- Holds a robot's first drive and carries the second joint on a side neck.
- Datum: front face z = 0 on the drive's axis; neck along +x at z = 80.5.
- Reducer: 142 mm across, seats at z = 40. Twelve M5 screws at radius 66; face O-ring 118 x 1.5 inside them.
- Drive's output flange: turns 0.5 mm before the front face; its wiper ring runs in the 142 mm bore at z = 1.8 and seals it.
- Shaft seal 47 x 4 mm from z = 40; ball bearing 52 x 7 from z = 44.5.
- Stator: 94 mm, z = 58 to 88, windings 6 mm longer each end, leads toward +y.
- End shield: 94 mm spigot, lands at z = 96; four M3 studs at radius 65.5, 45° off the neck.
- Second joint: shoulder at x = 91, spigot 131.94 x 12 mm, 20 radial M4 threads 6.9 mm from the shoulder, 3 mm clocking hole at radius 68.5 toward +z, midway between two of them. A band of 72 mm outer radius covers the screws.
- A cap closes the rear, up to z = 175.5. Looms pass from there into the neck.
- 353 N m about either axis, and 428 N m where a brake catches the moving arm in a fault and slips. IP54. 1,000 a year.

Two large round bodies cross at right angles here, and the inside is wider than the neck's mouth. A sand core forms that, in a gravity die casting of A356.

The drum is 149 mm across with a 4.5 mm wall, or 3.5 round the reducer and 3.2 between the reducer and the neck's hollow. It flows into the 144 mm neck through a smooth blend, which keeps a notch out of the corner where the arm's moment turns.

A 10 mm bulkhead takes the reducer's screws. Behind it a sleeve with a 5 mm wall holds the stator. Four 7 mm ribs stand on the bulkhead, stiffen the sleeve and carry the end shield's studs. The two away from the neck also tie the sleeve to the drum; the other two end free in the neck's opening. Seats for reducer, seal and bearing are turned in one chucking from the front, the bearing's with a back-boring bar through the seal's bore. The 94 mm bore centres the end shield and with it the shaft's rear bearing. It opens to the rear, so it takes a second chucking, trued to the bearing's seat within 0.02 mm; then the shaft runs true in the gear.

The rear rim slants by 23°. It rises over the neck, whose top is at z = 152.5, and drops to about z = 98 on the far side, where hands and tools reach the drive.

The neck is bored to 132 mm. Its countersinks lie 7.0 mm from the face, 0.1 mm off the threads, so the screws draw the joint shut.

The model, in build123d:

```python
"""Shoulder housing."""

import math
from dataclasses import dataclass
from build123d import *

RING_PLAY = 0.06  # of the large spigots between the links
DRAW = 0.1  # a spigot's threads lie this much nearer its shoulder than the countersinks, so that the screws draw the faces together
KEY_PROUD, KEY_HOLE = 2, 2.3  # the dowel that clocks a socket stands out of its face, into a hole in the spigot's shoulder
DOWEL_SLIP = 0.02  # oversize reamer, for the hole that a dowel slides into
O_CORD = 1.5
O_DEEP = 1.15
O_RECESS = 8
LEAD = 0.5  # lead-in chamfer
CAST_STOCK = 1.2
PITCH = {2: 0.4, 2.5: 0.45, 3: 0.5, 4: 0.7, 5: 0.8, 6: 1, 10: 1.5}  # screws, nuts and standoffs that clamp metal are set with thread locker
CLEAR = {2: 2.4, 2.5: 2.9, 3: 3.4, 4: 4.5, 5: 5.5, 6: 6.6, 10: 11}
SUNK_HEAD = 2.24  # times the thread
SUNK_BELOW = 0.2


@dataclass(frozen=True)
class Ring:
    """A spigot in a socket, clocked by a dowel in the socket's face and drawn up by radial screws under a rubber band."""
    r: float  # outside
    band: float  # width of the band
    fit: float  # radius of the socket
    m: int
    count: int
    screw: int  # length
    row: float  # the screws lie this far into the band, away from the socket's face
    dowel: tuple = (3, 8)
    lip: float = 0  # on a tube: seam to band
    flare: float = 0  # the band grows by this toward the seam

    @property
    def floor(self):
        return self.r - BAND_THICK

    @property
    def spigot(self):
        return self.lip + self.band + 3

    @property
    def bore(self):
        return self.fit - self.m - 3

    @property
    def dowel_deep(self):
        return self.dowel[1] - KEY_PROUD


BAND_THICK = 1
SHOULDER_RING = Ring(r=72, band=12, fit=66, m=4, count=20, screw=12, row=7)  # screws and dowels under all bands
ELBOW_RING = Ring(r=58, band=12, fit=52, m=4, count=12, screw=12, row=7, lip=7)
WRIST_RING = Ring(r=41, band=8, fit=36, m=2.5, count=12, screw=8, row=4.8, dowel=(2, 6), lip=4)
RUN_GAP = 0.5  # housing to output flange
COLLAR_GAP = 0.4
BRIM = 3  # the flexspline's flange
SEAL_WIDTH = 4
BEARING_WIDTH = 7  # 68 series
BEARING_SECTION = 6
SHIELD_SPIGOT = 1.5
SHIELD_FLANGE = 3.5
SHIELD_HUB = 9
FRICTION, FRICTION_THICK, PRESSURE_THICK, RATCHET_THICK = 0.38, 0.5, 1, 2
RATCHET_RING = 6
HUB_LONG = 4.5
MAGNET_THICK, AIR_GAP = 1.5, 0.5
PIN_STEM = 5
CARRIER_THICK, BOARD_GAP, BOARD_THICK = 2, 6, 1.6
TUBE_WALL, TAIL_WIDTH = 1.5, 4  # at the cable tube's two seats; its bearing is of the 67 series
NUT_HIGH = 3
TONGUE_LONG = 5
PILLAR_THREAD = 8
SHIELD_PILLAR = 18
TRIM_NARROW = 2.5
BLEND = 0.55  # fullness of the blend from drum to neck


def tan(degrees):
    return math.tan(math.radians(degrees))


@dataclass(eq=False)
class Size:
    """One size of joint. z runs from the housing's front face toward the cap; the neck points along +x. Round sizes are radii."""
    name: str
    ring: Ring
    drum: float
    wall: float
    front: float  # front face to the neck's axis
    back: float  # neck's axis to the top of the cap
    seam: float  # joint axis to the end of the blend
    mouth: float  # neck's axis to the middle of the slanted rim
    rim_slant: float
    skirt_slant: float  # of the cap's edge
    cap_wall: float
    bevel: tuple  # the cap's chamfer: wide, high
    dish: tuple  # land, slope and depth of the cap's dish
    pocket: float  # round a cap screw
    pillars: int
    pillar_r: float
    last_pillar: float
    rim: float  # bright edge of the output flange
    web: float  # floor of the output flange
    gear: int
    ratio: int
    gear_r: float
    spline_r: float
    spline: float  # width of the circular spline
    roller: float  # width of the crossed roller bearing
    fixed_r: float
    output_r: float
    outputs: int
    m: int  # of the gear's screws
    fixed_screw: int
    output_screw: int
    motor_r: float
    gap_r: float
    rotor_r: float
    stack: float
    winding: float
    journal: float
    nose: float
    nose_seal: float  # outside
    hub_r: float  # of the encoder hub's thread
    tube: float
    tail: float  # both seats of the cable tube
    tail_r: float  # outside of its bearing
    tip: float  # of the ratchet
    spokes: int
    notch: float  # width of the motor leads' way
    passage: float  # width of the trunk's way, which its finished plug passes
    o_rings: tuple  # inside diameters of the face seals under the circular spline and under the flexspline's brim
    wave: tuple  # the brake's wave washer: outside and inside diameter, sheet, working height, newtons there
    waves: int  # nested
    preload: float  # newtons of the bearings' wave washer, which holds the motor shaft forward against the wave generator's thrust
    knob: float  # height of the release knob
    motor_nm: float  # without end
    amps: float
    gear_nm: tuple  # largest average and repeated peak of the high-torque series
    rated: float  # no more than the gear's average, or the motor through the gear at 80%
    peak: float  # the controller's limit
    speed: float

    def __post_init__(self):
        self.inner = self.drum - self.wall
        self.top = self.front + self.back
        self.socket = self.seam + self.ring.band  # face of a neck that takes an output flange
        self.out_face = -RUN_GAP - self.rim
        self.out_end = self.out_face - self.ring.band
        self.pitch_r = round(self.gear * 1.27, 1)
        self.seat = self.spline + 1 + self.roller + BRIM
        self.bulkhead = self.seat + min(2 * self.m + 1, 10)
        self.sleeve = self.motor_r + self.wall + 0.5
        self.bearing_r = self.journal + BEARING_SECTION
        self.front_seat = self.bearing_r + 0.015  # G7, for retaining compound
        self.seal_r = self.journal + 3.5
        self.bearing_z = self.seat + SEAL_WIDTH + 0.5
        self.stack_z = self.bearing_z + BEARING_WIDTH + 0.5 + self.winding
        self.shield_z = self.stack_z + self.stack + self.winding + 0.5 + SHIELD_SPIGOT
        self.rear_z = self.shield_z - SHIELD_SPIGOT
        self.collar_z = self.rear_z + BEARING_WIDTH
        self.ratchet_z = self.shield_z + SHIELD_HUB + FRICTION_THICK
        self.friction_zs = self.ratchet_z - FRICTION_THICK, self.ratchet_z + RATCHET_THICK
        self.pressure_zs = self.friction_zs[0] - PRESSURE_THICK, self.friction_zs[1] + FRICTION_THICK
        self.wave_zs = [self.pressure_zs[1] + PRESSURE_THICK + k * self.wave[2] for k in range(self.waves)]
        self.hub_z = self.wave_zs[0] + 0.5
        self.shaft_end = self.hub_z + HUB_LONG
        self.magnet_z = self.shaft_end + AIR_GAP + MAGNET_THICK  # face of both encoder rings
        self.tail_z = self.magnet_z + AIR_GAP
        self.nut_z = self.tail_z + TAIL_WIDTH
        self.tube_end = self.nut_z + NUT_HIGH
        self.carrier_z = self.shield_z + SHIELD_FLANGE + SHIELD_PILLAR
        self.board_z = self.carrier_z + CARRIER_THICK + BOARD_GAP
        self.boss_z = self.board_z + BOARD_THICK + self.last_pillar
        self.plate_r = self.pillar_r + 3.3
        self.rib_r = self.plate_r + 0.2  # where a rib stands above the rim
        self.gasket_r = self.plate_r + 0.5
        self.collar_r = self.gear_r - COLLAR_GAP
        self.friction_rs = self.journal + 0.5, self.journal + RATCHET_RING
        self.slip = FRICTION * self.waves * self.wave[4] * sum(self.friction_rs) / 1000 * (self.ratio + 1)
        assert self.slip < self.gear_nm[1]
        self.track_r = self.journal + 4.5  # the motor's encoder ring lies outside this, the output's inside
        self.disc_r = self.track_r + 3
        self.way_r = self.tail - TUBE_WALL
        self.eye_r = self.tube + 2  # hole in the drive board
        self.tie_r = self.eye_r - TONGUE_LONG / 2
        self.pin_r = self.tip + PIN_STEM / 2 + 0.5
        self.notch_r = self.sleeve + 2.5
        self.groove_r, self.recess_r = (self.o_rings[0] + O_CORD) / 2, self.o_rings[1] / 2 + O_CORD
        self.reader_r = self.disc_r - 1
        self.pillar_start = 180 / self.pillars
        self.fixed_start = 15 if self.pillars == 3 else 0  # between the ribs
        self.rim_z = self.front + self.mouth
        self.skirt_z = self.rim_z + TRIM_NARROW + self.drum * (tan(self.rim_slant) - tan(self.skirt_slant))
        self.low_z = self.rim_z - self.drum * tan(self.rim_slant) - 2


FIXED_SCREWS = 12
SHOULDER = Size("Shoulder", SHOULDER_RING, drum=74.5, wall=4.5, front=80.5, back=95, seam=79, mouth=49, rim_slant=23, skirt_slant=18.5,
                cap_wall=2.5, bevel=(11, 7), dish=(3, 4, 2.5), pocket=4.5, pillars=4, pillar_r=65.5, last_pillar=37, rim=8, web=11,
                gear=32, ratio=120, gear_r=71, spline_r=55, spline=14, roller=22, fixed_r=66, output_r=50, outputs=12, m=5, fixed_screw=35, output_screw=35,
                motor_r=47, gap_r=33, rotor_r=25, stack=30, winding=6, journal=20, nose=17.5, nose_seal=21, hub_r=18, tube=15.5, tail=15, tail_r=18.5, tip=38, spokes=4,
                notch=20, passage=28, o_rings=(86, 118),
                wave=(51.6, 43.5, 0.6, 2.4, 100), waves=2, preload=230, knob=5.3, motor_nm=3.0, amps=15, gear_nm=(281, 459), rated=281, peak=353, speed=120)
ELBOW = Size("Elbow", ELBOW_RING, drum=60, wall=4, front=63.5, back=79, seam=62.5, mouth=39.5, rim_slant=23, skirt_slant=18.5,
             cap_wall=2.5, bevel=(12, 7), dish=(3, 4, 2.5), pocket=4.5, pillars=4, pillar_r=51.5, last_pillar=17, rim=4, web=8,
             gear=25, ratio=100, gear_r=55, spline_r=42.5, spline=10, roller=19, fixed_r=51, output_r=38.5, outputs=12, m=4, fixed_screw=30, output_screw=25,
             motor_r=38, gap_r=26, rotor_r=19, stack=26, winding=5, journal=15, nose=14, nose_seal=17.5, hub_r=13.5, tube=11, tail=10, tail_r=13.5, tip=30, spokes=3,
             notch=18, passage=28, o_rings=(66, 92),
             wave=(39.6, 33.2, 0.5, 1.9, 70), waves=2, preload=145, knob=5.3, motor_nm=1.8, amps=12, gear_nm=(140, 204), rated=140, peak=157, speed=180)
WRIST = Size("Wrist", WRIST_RING, drum=43, wall=3.5, front=49, back=58, seam=45, mouth=23.5, rim_slant=27, skirt_slant=22,
             cap_wall=2, bevel=(8, 5), dish=(1.5, 2.5, 1.5), pocket=3.4, pillars=3, pillar_r=35.5, last_pillar=8, rim=3.5, web=6.4,
             gear=17, ratio=100, gear_r=40, spline_r=30, spline=6.5, roller=15, fixed_r=37, output_r=27, outputs=8, m=3, fixed_screw=25, output_screw=20,
             motor_r=25, gap_r=18, rotor_r=14, stack=14, winding=3, journal=12.5, nose=11, nose_seal=14, hub_r=11, tube=9, tail=8.5, tail_r=11.5, tip=23.5, spokes=3,
             notch=14, passage=22, o_rings=(45, 66),
             wave=(31.6, 26.4, 0.4, 1.6, 50), waves=1, preload=70, knob=2.5, motor_nm=0.42, amps=4.4, gear_nm=(51, 70), rated=32, peak=54, speed=180)
SIZES = (SHOULDER, ELBOW, WRIST)
LEAD_SLOT = 10  # the motor leads leave the stator sleeve toward +y
UP = (Align.CENTER, Align.CENTER, Align.MIN)
DOWN = (Align.CENTER, Align.CENTER, Align.MAX)


def corners(points):
    """Each corner of a closed profile as (start, middle, end). A third number is a chamfer, or a radius if it is negative."""
    out = []
    for before, here, after in zip(points[-1:] + points[:-1], points, points[1:] + points[:1]):
        at, size = Vector(*here[:2]), here[2] if len(here) > 2 else 0
        back, on = (Vector(*before[:2]) - at).normalized(), (Vector(*after[:2]) - at).normalized()
        half = math.radians(back.get_angle(on)) / 2
        leg = size if size >= 0 else -size / math.tan(half)
        middle = at + (back + on).normalized() * size * (1 - 1 / math.sin(half)) if size < 0 else None
        out.append((at + back * leg, middle, at + on * leg))
    return out


def section(points, plane=Plane.XZ):
    """The face inside a closed profile of (radius, height) corners."""
    found, edges = corners(points), []
    for (start, middle, end), following in zip(found, found[1:] + found[:1]):
        if (end - start).length > 1e-6:
            edges.append(Edge.make_line(start, end) if middle is None else Edge.make_three_point_arc(start, middle, end))
        edges.append(Edge.make_line(end, following[0]))
    return plane * Face(Wire(edges))


def annulus(inner, outer, z, high, edge=0):
    return [(inner, z, edge), (outer, z, edge), (outer, z + high, edge), (inner, z + high, edge)]


def core_d(m):
    return round(m - PITCH[m], 2)


def drilled(d, deep):
    Cylinder(d / 2, deep, align=DOWN, mode=Mode.SUBTRACT)


def tapped(m, deep):
    """A blind thread, drilled three pitches deeper."""
    drilled(m, deep)
    drilled(core_d(m), deep + 3 * PITCH[m])


def sink_d(m):
    return SUNK_HEAD * m + 2 * SUNK_BELOW


def countersunk(m, deep):
    r, wide = CLEAR[m] / 2, sink_d(m) / 2
    add(Solid.revolve(section([(0, -deep), (r, -deep), (r, r - wide), (wide + 0.1, 0.1), (0, 0.1)]), 360, Axis.Z), mode=Mode.SUBTRACT)


def facing(at, way):
    """A place whose z points the given way."""
    return Plane(at, z_dir=way).location


def circle_of(r, z, count, start=0, way=1):
    return [Rot(0, 0, start + 360 * k / count) * facing((r, 0, z), (0, 0, way)) for k in range(count)]


def radial(r, z, angle):
    return Rot(0, 0, angle) * facing((r, 0, z), (1, 0, 0))


def round_about(ring, r, z):
    """The places of a ring's screws, looking outward."""
    return [radial(r, z, 360 * (k + 0.5) / ring.count) for k in range(ring.count)]


def key_place(ring, z, angle=0, way=1):
    """The place of a ring's dowel, between two screws, on a face at z that looks the given way."""
    return circle_of((ring.fit + ring.floor) / 2, z, 1, angle, way)[0]


def dowel_seat(ring):
    drilled(ring.dowel[0], ring.dowel_deep)


def dowel_hole(ring):
    drilled(ring.dowel[0] + DOWEL_SLIP, KEY_HOLE)


def slanted(z, angle):
    """A plane that rises toward the neck."""
    return Plane((0, 0, z), z_dir=(-tan(angle), 0, 1))


def neck_frame(s):
    """z along the neck, from the joint's axis."""
    return Plane((0, 0, s.front), (0, 1, 0), (1, 0, 0)).location


NECK_KEY = 90  # a neck's dowel lies toward the cap


def drum_skin(s, low=0):
    """The drum, flowing into its neck through four patches that are tangent to both."""
    k, w = 2 - math.sqrt(2), (1 + math.sqrt(2)) / 3  # a quarter circle as a rational cubic
    patches, border = [], []
    for side in (1, -1):
        for way in (1, -1):
            columns = []
            for across, along, lift, lead in zip((1, 1, k, 0), (0, k, 1, 1), (0, 1.05, 1, 1), (0.2, 0, 0, 0)):
                neck = Vector(s.seam, side * s.ring.r * across, s.front + way * s.ring.r * along)
                drum = Vector(s.drum * along, side * s.drum * across, s.front + way * (s.ring.r + s.seam - s.drum + 1) * lift)
                columns.append([neck, neck + Vector(BLEND * (drum.X - neck.X), 0, 0), drum + Vector(lead * s.drum, 0, BLEND * (neck.Z - drum.Z)), drum])
            patches.append(Face.make_bezier_surface(columns, [[weight] * 4 for weight in (1, w, w, 1)]))
            border.append(Edge.make_bezier(*(column[3] for column in columns), weights=[1, w, w, 1]))
    barrel = Solid.make_cylinder(s.drum, s.top - low, Plane((0, 0, low), (-1, 0, 0), (0, 0, 1))).faces()
    mouth = Face(Wire([Edge.make_circle(s.ring.r, Plane(neck_frame(s)).offset(s.seam), a, a + 90) for a in range(0, 360, 90)]))
    mantle = barrel.filter_by(GeomType.CYLINDER)[0].make_holes([Wire(border)])
    return Solid(Shell([mantle, *barrel.filter_by(GeomType.PLANE), mouth, *patches])).fix()


def housing_bores(s):
    """Gear seat, seal seat, bearing seat, room for the windings, stator seat."""
    floor, ledge = s.bearing_z + BEARING_WIDTH, s.motor_r - 1.2
    return [(0, -1), (s.gear_r + LEAD, -1), (s.gear_r + LEAD, 0), (s.gear_r, LEAD), (s.gear_r, s.seat), (s.seal_r, s.seat, LEAD),
            (s.seal_r, s.bearing_z), (s.front_seat, s.bearing_z), (s.front_seat, floor, LEAD), (ledge, floor), (ledge, s.stack_z),
            (s.motor_r, s.stack_z), (s.motor_r, s.shield_z - LEAD), (s.motor_r + 2 * LEAD, s.shield_z + LEAD), (0, s.shield_z + LEAD)]


def housing_room(s, spigot=None, stock=0, past=1):
    """What the sand core leaves hollow behind the bulkhead and in the neck. spigot: the ring of the tube that the neck enters."""
    wide = s.ring.r - s.wall
    if spigot:
        end, narrow = s.seam + spigot.spigot + past, spigot.bore
    else:
        end, narrow = s.socket + past, s.ring.fit - CAST_STOCK
    knee = s.seam - s.wall
    neck = [(0, 0), (wide, 0), (wide, knee - (wide - narrow), -3), (narrow, knee, -3), (narrow, end), (0, end)]
    with BuildPart() as room:
        revolve(section([(0, s.bulkhead), (s.inner, s.bulkhead, -3), (s.inner, s.top + past), (0, s.top + past)]), Axis.Z)
        revolve(neck_frame(s) * section(neck), Axis((0, 0, s.front), (1, 0, 0)))
        case = s.drum - 0.3  # the gear case and the stator sleeve stand in the room
        revolve(section([(0, -2), (case, -2), (case, s.bulkhead), (s.sleeve, s.bulkhead, -3), (s.sleeve, s.shield_z + stock), (0, s.shield_z + stock)]),
                Axis.Z, mode=Mode.SUBTRACT)
        for top, reach in {s.shield_z + stock: s.inner, s.shield_z: s.drum}.items():
            with BuildSketch(Plane.XY.offset(s.seat)):  # ribs stiffen the sleeve and carry the pillars; those away from the neck reach the wall
                with PolarLocations((s.motor_r + s.inner + 2) / 2, s.pillars, s.pillar_start):
                    RectangleRounded(s.inner + 2 - s.motor_r, 7, 2)
                Circle(reach, mode=Mode.INTERSECT)
            extrude(amount=top - s.seat, mode=Mode.SUBTRACT)
    return room.part


def socket_bore(ring, face, deep):
    """A socket from its face inward, with its lead-in; deep has the sign of the way in."""
    lead = math.copysign(LEAD, deep)
    return [(0, face - lead), (ring.fit + 2 * LEAD, face - lead), (ring.fit, face + lead), (ring.fit, face + deep), (0, face + deep)]


S, E, W = SIZES
s = S
spigot = None

ring, neck, axis = spigot or s.ring, neck_frame(s), Axis((0, 0, s.front), (1, 0, 0))
skin, room = drum_skin(s), housing_room(s, spigot)
with BuildPart() as housing:
    add(skin)
    split(bisect_by=slanted(s.rim_z, s.rim_slant), keep=Keep.BOTTOM)
    Cylinder(s.rib_r, s.shield_z, align=UP)
    if spigot:
        r, end = ring.fit - RING_PLAY / 2, s.seam + ring.spigot
        revolve(neck * section([(0, s.seam - 1), (r, s.seam - 1), (r, end, LEAD), (0, end)]), axis)
    else:
        revolve(neck * section(annulus(0, ring.floor, s.seam - 1, ring.band + 1)), axis)
    add(room, mode=Mode.SUBTRACT)
    revolve(section(housing_bores(s)), Axis.Z, mode=Mode.SUBTRACT)
    # The brim's O-ring lies against the outer wall of its groove, inside the screws; the groove is as wide as a cutter that reaches it
    revolve(section(annulus(s.recess_r - O_RECESS, s.recess_r, s.seat, O_DEEP)), Axis.Z, mode=Mode.SUBTRACT)
    with Locations(circle_of(s.fixed_r, s.seat, FIXED_SCREWS, s.fixed_start, -1)):
        drilled(s.m, s.bulkhead - s.seat + 3)
    with Locations(circle_of(s.pillar_r, s.shield_z, s.pillars, s.pillar_start)):
        tapped(3, PILLAR_THREAD)
    with Locations((0, s.sleeve - s.wall, s.shield_z)):
        Box(LEAD_SLOT, 2 * s.wall + 2, s.winding + 2, align=DOWN, mode=Mode.SUBTRACT)
    if spigot:
        with Locations([neck * p for p in round_about(ring, ring.fit, s.seam + ring.lip + ring.row - DRAW)]):
            drilled(ring.m, ring.fit - ring.bore + 1)
        with Locations(neck * key_place(ring, s.seam, NECK_KEY)):
            dowel_hole(ring)
    else:
        revolve(neck * section(socket_bore(ring, s.socket, -ring.band - 0.5)), axis, mode=Mode.SUBTRACT)
        with Locations([neck * p for p in round_about(ring, ring.floor, s.socket - ring.row)]):
            countersunk(ring.m, ring.floor - ring.fit + 1)
        with Locations(neck * key_place(ring, s.socket, NECK_KEY)):
            dowel_seat(ring)

result = housing.part
```
